- Floor of a 65 kg indoor robot. It ties the front and rear castor bridges together and carries battery and motor driver (4.3 kg, vertical jolts of 2 g).
- Positions in mm from the middle, x right, y rearward.
- Castor bridges: M5 at (±40, ±158 and ±198).
- Castors sweep circles of 56 radius about (±132, ±178).
- Each drive wheel with its mount, x 91 to 183 and y −115 to 25 on both sides, must drop out downward.
- Two deck stands: M6 from below at (±76, −132 and −100).
- M4 places: skirt (±60, ±226) and (±193, ±85); battery strap (±84, 43 and 61); battery gate (±15, 204); driver (±35, −137 and 3); rubber stops (±57, −60), 60 N each.
- Two floor sensors look down at (±28, −224), held by M3 15 to each side.
- Body outline 416 × 490, corners R80.
- Indoors, wet floors at times; 3,000 a year.

The outline is what castors and wheels leave over: a 150 mm tongue at each end, a 170 mm waist between the wheels and a full-width band behind them. The rear corners are cut at R57 about the castors, 1 mm outside their sweep. The wheel openings run out to the front, so a wheel drops straight down. Two 14 mm arms reach forward beside them to the front side skirt screws.

I choose 5 mm mild steel, laser cut and zinc plated. Its thickness takes M3, M4 and M5 threads directly, so no nuts hang under the floor; only the stands' M6 screws get 6.6 mm clearance holes. Three times the 4.3 kg is 127 N. In the middle of the 316 mm between the bridges' inner screws it bends the waist with about 15 MPa, so strength is ample. The plate weighs about 4 kg, which is welcome this low in a tall robot. Two 14 mm holes let the floor sensors see out.

CAD program (FreeCAD, mm):

```python
"""Bottom plate."""

import math
import FreeCAD as App
import Part
from FreeCAD import Vector

WIDTH = 416
DEPTH = 490
CROWN, CORNER = 1500, 80  # radii of front and rear, and of the corners, in plan
WALL = 3
SKIRT_Z = 30
CASTOR_X = 132
CASTOR_Y = 178
CASTOR_H = 93
CASTOR_ROOM = 57
WHEEL_ROOM = (85, 186, -97, 30)  # inside, outside, front, rear
BOTTOM_T = 5
PLATE_T = 3
PLATE_Z = SKIRT_Z + WALL
PLATE_TOP = PLATE_Z + BOTTOM_T
BRIDGE_HOLES = (80, 40)
POST_L = 85
DECK_Z = CASTOR_H + PLATE_T + POST_L
STAND, STAND_X, STAND_Y, STAND_PITCH = (15, 50, DECK_Z - PLATE_TOP), 76, -116, 32
ROCKER_T = 8
ROCKER_X = 53
DROOP_Y = -60
STRAP_Y = 52
STRAP_HOLES = (168, 18)
GATE_SCREW = (15, 204)
DRIVER_Y = -67
DRIVER_HOLES = (140, 70)
DROP_X, DROP_Y, DROP_PITCH = 28, -224, 30
SIDES = (-1, 1)
FAR = 260


def grid(dx, dy, x=0, y=0):
    return [(x + i * dx / 2, y + j * dy / 2) for i in SIDES for j in SIDES]


def both(*points):
    """Each point on the left and on the right."""
    return [(s * p[0], *p[1:]) for s in SIDES for p in points]


SKIRT_SCREWS = grid(120, 452) + grid(386, 170)
STAND_SCREWS = grid(2 * STAND_X, STAND_PITCH, 0, STAND_Y)
DROOP_BUFFERS = both((ROCKER_X + ROCKER_T / 2, DROOP_Y))
BRIDGE_SCREWS = [p for end in SIDES for p in grid(*BRIDGE_HOLES, 0, end * CASTOR_Y)]
STRAP_SCREWS, DRIVER_SCREWS = grid(*STRAP_HOLES, 0, STRAP_Y), grid(*DRIVER_HOLES[::-1], 0, DRIVER_Y)
GATE_SCREWS = both(GATE_SCREW)
DROP_SCREWS = both(*[(DROP_X + s * DROP_PITCH / 2, DROP_Y) for s in SIDES])


def holes(places, d, z0=-10, z1=10):
    return [Part.makeCylinder(d / 2, z1 - z0, Vector(x, y, z0)) for x, y in places]


def outline(*corners):
    """A polygon; a third number rounds that corner."""
    points = [Vector(c[0], c[1], 0) for c in corners]
    bends = []
    for i, (p, c) in enumerate(zip(points, corners)):
        if len(c) < 3:
            bends.append([p])
            continue
        radius = c[2]
        u = (points[i - 1] - p).normalize()
        v = (points[(i + 1) % len(points)] - p).normalize()
        angle = u.getAngle(v) / 2
        reach = radius / math.tan(angle)
        middle = p + (u + v).normalize() * (radius / math.sin(angle) - radius)
        bends.append([p + u * reach, middle, p + v * reach])
    edges = []
    for i, bend in enumerate(bends):
        edges.append(Part.LineSegment(bends[i - 1][-1], bend[0]).toShape())
        if len(bend) == 3:
            edges.append(Part.Arc(*bend).toShape())
    return Part.Face(Part.Wire(edges))


def symmetric(*half):
    """The corners of the right half, followed by their mirror images."""
    return [*half, *[(-c[0], *c[1:]) for c in reversed(half)]]


def plan(inset=0):
    """The body's outline from above, drawn in by inset."""
    cx, hub = WIDTH / 2 - CORNER, CROWN - DEPTH / 2
    turn, r = math.asin(cx / (CROWN - CORNER)), CORNER - inset
    cy = (CROWN - CORNER) * math.cos(turn) - hub
    a, m, b = [(cx + r * math.sin(t), cy + r * math.cos(t)) for t in (turn, math.pi / 4, math.pi / 2)]
    edges = []
    for s in SIDES:
        edges += [
            Part.LineSegment(Vector(s * b[0], -s * b[1], 0), Vector(s * b[0], s * b[1], 0)).toShape(),
            Part.Arc(*[Vector(s * x, s * y, 0) for x, y in (b, m, a)]).toShape(),
            Part.Arc(Vector(s * a[0], s * a[1], 0), Vector(0, s * (DEPTH / 2 - inset), 0),
                     Vector(-s * a[0], s * a[1], 0)).toShape(),
            Part.Arc(*[Vector(-s * x, s * y, 0) for x, y in (a, m, b)]).toShape(),
        ]
    return Part.Face(Part.Wire(edges))


inside, outside, front, rear = WHEEL_ROOM
x, y = CASTOR_X - CASTOR_ROOM, CASTOR_Y - CASTOR_ROOM
toe = STAND_Y - STAND[1] / 2
half = [(x, -FAR), (x, toe - 18, 20), (inside, toe, 5), (inside, rear, 8), (outside, rear, 8), (outside, front, 3), (FAR, front),
        (FAR, y), (x, y, CASTOR_ROOM), (x, FAR)]
up = Vector(0, 0, BOTTOM_T)
plate = plan(8).extrude(up)
plate = plate.common(outline(*symmetric(*half)).extrude(up))  # a wheel drops out through its room when it is changed
plate = plate.cut(
    holes(STAND_SCREWS, 6.6)
    + holes(BRIDGE_SCREWS, 5)
    + holes(SKIRT_SCREWS + STRAP_SCREWS + GATE_SCREWS + DRIVER_SCREWS + DROOP_BUFFERS, 4)
    + holes(DROP_SCREWS, 3)
    + holes(both((DROP_X, DROP_Y)), 14)
)

result = plate.removeSplitter()
Part.show(result)
```
